Design the rear cover of a 60 mm square servo motor with its corners cut back 10 mm each way, which keeps spray off the encoder at up to about 115 °C and may be up to 27 mm long. From its joint face, it centres on a 50.97 mm spigot 2.7 mm long, seals on a 51 x 1 mm O-ring, and is held by M3 screws into a 5.5 mm plate at x -26.5, y 16 and its quarter turns, while at the mirrored places it must cover tie-screw heads 5.5 mm across and 3 high; inside, a 42 mm round board ends 9.1 mm back and its connector 12.05 mm back. On top, 32 mm above the axis, a cable hood with a 23 x 13.4 mm base, centred at x -18.2 and 7.7 mm back, needs a flat seat, two M2 threads at x -27.5 and -8.9, 7.5 mm back, and a way down to the board for four 0.8 mm cores. The volume is 30,000 a year.

A die casting in A380 gives the pockets, the pedestal and the thin walls in one shot, and stands the heat. The mouth is then turned, the hood's seat milled and the holes drilled.

The connector sets the length. The room inside ends at 12.5 mm, 0.45 mm behind it, and a 2 mm end wall makes 14.5 mm in all.

The cover's screw heads sit in open notches, 7.5 mm from the joint. An M3 x 12 screw then has 4.5 mm of thread in the plate. The tie-screw heads get pockets 3.5 mm deep, which leave them 0.5 mm.

The pedestal stands over one of those pockets. The cable's well therefore starts 5.2 mm behind the joint, and keeps 1.7 mm of metal between the two. It goes down in two steps, 9.6 and then 5.2 mm wide; the narrow one keeps a wall to the body's cut-back corner. One slide in the die forms both. The sides are recessed behind the first 5.5 mm.

The part in CadQuery (millimetres):

```python
"""Encoder cover."""

from math import cos, radians, sin, sqrt, tan
import cadquery as cq

FRAME = 60
FLANGE_T = 7
RELIEF, RELIEF_R, EDGE_R = 10, 4.8, 2  # the corners leave room for M5 mounting screws
HOUSING_L, REAR_T, COVER_L = 65, 5.5, 14.5
REAR_Z = -FLANGE_T - HOUSING_L
COVER_Z = REAR_Z - REAR_T
STOCK = 0.4  # on cast faces that are machined
SCREW_OUT, SCREW_SIDE, M3_CLEAR, HEAD_ROOM = 26.5, 16, 3.4, 6.4
TIES = [(SCREW_OUT, SCREW_SIDE), (-SCREW_SIDE, SCREW_OUT), (-SCREW_OUT, -SCREW_SIDE), (SCREW_SIDE, -SCREW_OUT)]
COVER_SCREWS = [(-x, y) for x, y in TIES]
BORE_LEAD = (0.2, 0.6)
GLAND_DEPTH = 0.8
GLAND_W = 1.3
COVER_BORE = 51
COVER_SPIGOT = 2.7
COVER_WALL, COVER_SEAT, TIE_POCKET = 2, 7.5, 3.5
WAIST_X, WAIST_H, WAIST_Z = 24, 16, 5.5  # a recess in each side of the cover
PEDESTAL_X0, PEDESTAL_X1, PEDESTAL_Y0, PEDESTAL_Y1 = -30, -6.5, 24.5, 32
WELL_Z, WELL_L, WELL_STEPS = -8.7, 7, [(-16.8, 9.6, 26.5), (-15.2, 5.2, 16.5)]  # x, width and floor of each step
ENCODER_HOOD = (14.6, 13, 12.6, 23, 13.4, 9.3, -6.5, 6.3)
ENCODER_HOOD_AT = (-18.2, PEDESTAL_Y1, -78.5)
HOOD_TAP = 4.2


def polar(r, angle):
    return r * cos(radians(angle)), r * sin(radians(angle))


def turned(point, angle):
    """A point (x, y, ...) turned about the origin."""
    c, s = polar(1, angle)
    return (point[0] * c - point[1] * s, point[0] * s + point[1] * c, *point[2:])


def slope(angle):
    return tan(radians(angle))


def outline(points):
    """A wire through points (x, y); a third number rounds that corner."""
    twice_area = sum(a[0] * b[1] - a[1] * b[0] for a, b in zip(points, [*points[1:], points[0]]))
    corners = [cq.Vector(p[0], p[1], 0) for p in (points if twice_area > 0 else points[::-1])]
    face = cq.Face.makeFromWires(cq.Wire.makePolygon(corners, close=True))
    for x, y, radius in (p for p in points if len(p) > 2):
        corner = min(face.Vertices(), key=lambda v: (v.Center() - cq.Vector(x, y, 0)).Length)
        face = face.fillet2D(radius, [corner])
    return face.outerWire()


def drafted(wire, z, height, taper):
    """A solid from an outline at z, drawn along the z axis; it narrows if the taper is positive."""
    end = wire.offset2D(-abs(height) * slope(taper), "intersection")[0]
    solid = cq.Solid.makeLoft([wire, end.translate(cq.Vector(0, 0, height))])
    return cq.Workplane(obj=solid).translate((0, 0, z))


def oblong(x0, x1, y0, y1, radius):
    return [(x, y, radius) for x, y in ((x0, y0), (x1, y0), (x1, y1), (x0, y1))]


def body_points():
    """The motor's outline: a square with relieved corners."""
    out, inner = FRAME / 2, FRAME / 2 - RELIEF
    return [turned(p, 90 * k) for k in range(4) for p in ((out, inner, EDGE_R), (inner, inner, RELIEF_R), (inner, out, EDGE_R))]


def tapped_hole(d, pitch, thread, drilled, at):
    """A blind hole that goes down along y and ends in a 140 degree point."""
    r = (d - pitch) / 2
    return (
        cq.Workplane("XY", origin=at)
        .polyline([(0, 0), (d / 2, 0), (d / 2, -thread), (r, -thread), (r, -drilled), (0, -drilled - r * slope(20))])
        .close()
        .revolve(360, (0, 0, 0), (0, 1, 0))
    )


def hood_screws(hood, at):
    """Where a hood's two screws stand, as the motor's x and z."""
    return [(at[0] + side * hood[5], at[2] + hood[6]) for side in (-1, 1)]


def seal_seat(bore):
    """At a bore's mouth, z = 0: the seat of an O-ring, and the lead-in under it."""
    r = bore / 2
    return [(r + GLAND_W, 0), (r + GLAND_W, -GLAND_DEPTH), (r + BORE_LEAD[0], -GLAND_DEPTH), (r, -GLAND_DEPTH - BORE_LEAD[1])]


def screw_notch(x, y):
    """The outline of the room for a screw's head, open to the nearest side and to the corner."""
    quarter = 0 if abs(x) > abs(y) else 90
    u, v = turned((x, y), -quarter)
    su, sv, r = u / abs(u), v / abs(v), HEAD_ROOM / 2
    corners = [(u - su * r, v - sv * r, r - 0.2), (u + su * 8, v - sv * r), (u + su * 8, v + sv * 7.5), (u - su * r, v + sv * 7.5)]
    return outline([turned(p, quarter) for p in corners])


def cover_room():
    """The inside of the encoder cover"""
    step = -COVER_SPIGOT - 0.5
    r, x = COVER_BORE / 2 - 0.7, WAIST_X - 1.6
    y = sqrt(r**2 - x**2)
    mouth = cq.Solid.makeCone(r, COVER_BORE / 2 - 0.3, STOCK - step, cq.Vector(0, 0, step))
    wire = (
        cq.Workplane("XY")
        .moveTo(x, -y)
        .lineTo(x, y)
        .threePointArc((0, r), (-x, y))
        .lineTo(-x, -y)
        .threePointArc((0, -r), (x, -y))
        .close()
        .val()
    )
    deep = cq.Face.makeFromWires(wire)
    deep = deep.fillet2D(3, deep.Vertices()).outerWire()
    return cq.Workplane(obj=mouth).union(drafted(deep, step, COVER_WALL - COVER_L - step, 3.2))


def cover_well():
    """The way for the encoder's cores, down through the pedestal. Its lower step is narrow, and keeps a wall to the relieved corner"""
    top = PEDESTAL_Y1 + 1
    well = cq.Workplane("XY")
    for x, width, floor in WELL_STEPS:
        length = WELL_L - 2 * (PEDESTAL_Y1 + 1 - top) * slope(3)
        wire = outline(oblong(-width / 2, width / 2, -length / 2, length / 2, 2))
        step = drafted(wire, 0, floor - top, 2.7)
        well = well.union(step.rotate((0, 0, 0), (1, 0, 0), -90).translate((x, top, WELL_Z)))
        top = floor
    return well


def tie_pocket(x, y):
    """Room for a tie screw's head: a notch, or a round pocket under the pedestal."""
    if y > PEDESTAL_Y0:
        return cq.Workplane(
            obj=cq.Solid.makeCone(HEAD_ROOM / 2 - 0.25, HEAD_ROOM / 2, TIE_POCKET + STOCK, cq.Vector(x, y, -TIE_POCKET))
        )
    return drafted(screw_notch(x, y), STOCK, -TIE_POCKET - STOCK, 3.5)


def cover_shell():
    """The cover's outside. Its z = 0 is the joint face, and its back lies toward -z."""
    length, top = -COVER_L - STOCK, PEDESTAL_Y1 + 0.55
    shell = drafted(outline(body_points()), STOCK, length, 1.3)
    for x, y in COVER_SCREWS:
        shell = shell.cut(drafted(screw_notch(x, y), -COVER_SEAT, -COVER_L, -2.5))
    pedestal = outline([(PEDESTAL_X0, PEDESTAL_Y0, 1), (PEDESTAL_X1, PEDESTAL_Y0), (PEDESTAL_X1, top, 1), (PEDESTAL_X0, top, 1)])
    shell = shell.union(drafted(pedestal, STOCK, length, 1.3))
    for side in (-1, 1):
        waist = outline(oblong(side * WAIST_X, side * FRAME, -WAIST_H / 2, WAIST_H / 2, 1.5))
        shell = shell.cut(drafted(waist, -WAIST_Z, -COVER_L, -2))
    return shell


def cover_casting():
    casting = cover_shell().cut(cover_room()).cut(cover_well())
    for x, y in TIES:
        casting = casting.cut(tie_pocket(x, y))
    return casting


bore, depth = COVER_BORE / 2, -COVER_SPIGOT - 0.5
joint = (
    cq.Workplane("XZ")
    .polyline([(0, depth), (bore, depth), *seal_seat(COVER_BORE)[::-1], (FRAME, 0), (FRAME, 1), (0, 1)])
    .close()
    .revolve(360, (0, 0, 0), (0, 1, 0))
)
pedestal_stock = cq.Workplane("XZ", origin=(0, PEDESTAL_Y1, 0)).rect(2 * FRAME, 2 * FRAME).extrude(-5)
screw_holes = cq.Workplane("XY").pushPoints(COVER_SCREWS).circle(M3_CLEAR / 2).extrude(-COVER_SEAT)

part = cover_casting().cut(joint).cut(pedestal_stock).cut(screw_holes)
for x, z in hood_screws(ENCODER_HOOD, ENCODER_HOOD_AT):
    part = part.cut(tapped_hole(2, 0.4, HOOD_TAP, HOOD_TAP + 0.8, (x, PEDESTAL_Y1, z - COVER_Z)))

result = part
```
